This part sits on a small gearmotor and turns a rover's camera tower. Heights count from the motor's mounting face.
- Shaft: 4 mm, 18 long, with a flat 1.5 from its axis that starts at height 7.
- Mating gear: aluminium, module 0.8, 20 degrees, 54 teeth, from height 7 to 12, with its axis 28.95 away.
- Ratio: 3 to 1.
- Torque: 0.2 N m, 0.37 at peak, both ways.
- Two screw heads, 7.5 from the shaft's axis, reach up to height 5.5.
- A wall of 10.5 radius surrounds the part. A key can enter through it at height 15.5 only.
- Dry hull, little grease, 80 a year.

The ratio sets 18 teeth, just enough for a 20 degree tooth to escape undercutting. I turn the blank from brass bar and hob the teeth on its bore. Brass runs well against the aluminium gear with little grease.

The peak of 0.37 N m gives 0.37 / 0.0072 = 51 N at the pitch circle, or about 41 MPa at the tooth root over the 5 mm of contact.

The teeth are 16 across the tips, so they pass over the screw heads. The part therefore starts at height 6.5, 1 above them. A face of 6 overlaps the mating gear by 0.5 at each side. The hub is 12 across, inside the 12.4 root circle, so the hob runs out freely. It carries the M3 set screw 9 above the lower end, level with the key's hole, where it meets the shaft's flat.

The part in build123d (millimetres):

```python
"""Pan pinion. z = 0 is its lower end, 6.5 above the motor's mounting face; PINION_Z and PAN_GRUB_Z count from the ground, 101 below that face."""

from math import acos, cos, pi, radians, sin, tan
from build123d import *

LEAD_IN = 0.5
MODULE = 0.8
PINION_TEETH = 18
BACKLASH = 0.06
PINION_Z, PINION_FACE, PINION_L, PINION_HUB_D = 107.5, 6, 12, 12
PAN_GRUB_Z = 116.5
PAN_SHAFT = 4
LOW = (Align.CENTER, Align.CENTER, Align.MIN)


def facing(origin, z_dir, x_dir=None):
    return Plane(origin, x_dir=x_dir, z_dir=z_dir).location


def section(points, plane=Plane.XZ):
    """A half section of (radius, height) points, to revolve."""
    with BuildSketch(plane) as sketch:
        with BuildLine():
            Polyline(*points, close=True)
        make_face()
    return sketch.sketch


def bore(d, depth, lead=LEAD_IN, angle=45):
    """A seat with its lead-in, down from z = 0."""
    with BuildPart() as tool:
        revolve(section([(0, 0), (d / 2 + lead * tan(radians(angle)), 0), (d / 2, -lead), (d / 2, -depth), (0, -depth)]), Axis.Z)
    return tool.part


def gear_outline(teeth):
    """Involute teeth of 20 degrees, one of them on +x."""
    pitch_r = MODULE * teeth / 2
    base, root, tip = pitch_r * cos(radians(20)), pitch_r - 1.25 * MODULE, pitch_r + MODULE
    involute = lambda r: tan(acos(min(base / r, 1))) - acos(min(base / r, 1))
    half = lambda r: (pi * MODULE / 2 - BACKLASH) / (2 * pitch_r) + involute(pitch_r) - involute(r)
    point = lambda r, k, s: (r * cos(2 * pi * k / teeth + s * half(r)), r * sin(2 * pi * k / teeth + s * half(r)))
    foot = max(base, root)
    with BuildSketch() as outline:
        with BuildLine():
            for k in range(teeth):
                for s in (-1, 1):
                    ThreePointArc(point(foot, k, s), point(pitch_r, k, s), point(tip, k, s))
                    if foot > root:
                        Line(point(root, k, s), point(foot, k, s))
                Line(point(tip, k, -1), point(tip, k, 1))
                Line(point(root, k, 1), point(root, k + 1, -1))
        make_face()
    return outline.sketch


with BuildPart() as pinion:
    extrude(gear_outline(PINION_TEETH), amount=PINION_FACE)
    Cylinder(PINION_HUB_D / 2, PINION_L, align=LOW)
    chamfer(edges().group_by(Axis.Z)[-1], LEAD_IN)
    add(bore(PAN_SHAFT, PINION_L), rotation=(180, 0, 0), mode=Mode.SUBTRACT)
    with Locations(facing((0, 0, PAN_GRUB_Z - PINION_Z), (1, 0, 0))):  # M3
        Cylinder(1.5, PINION_HUB_D, align=LOW, mode=Mode.SUBTRACT)

result = pinion.part
```
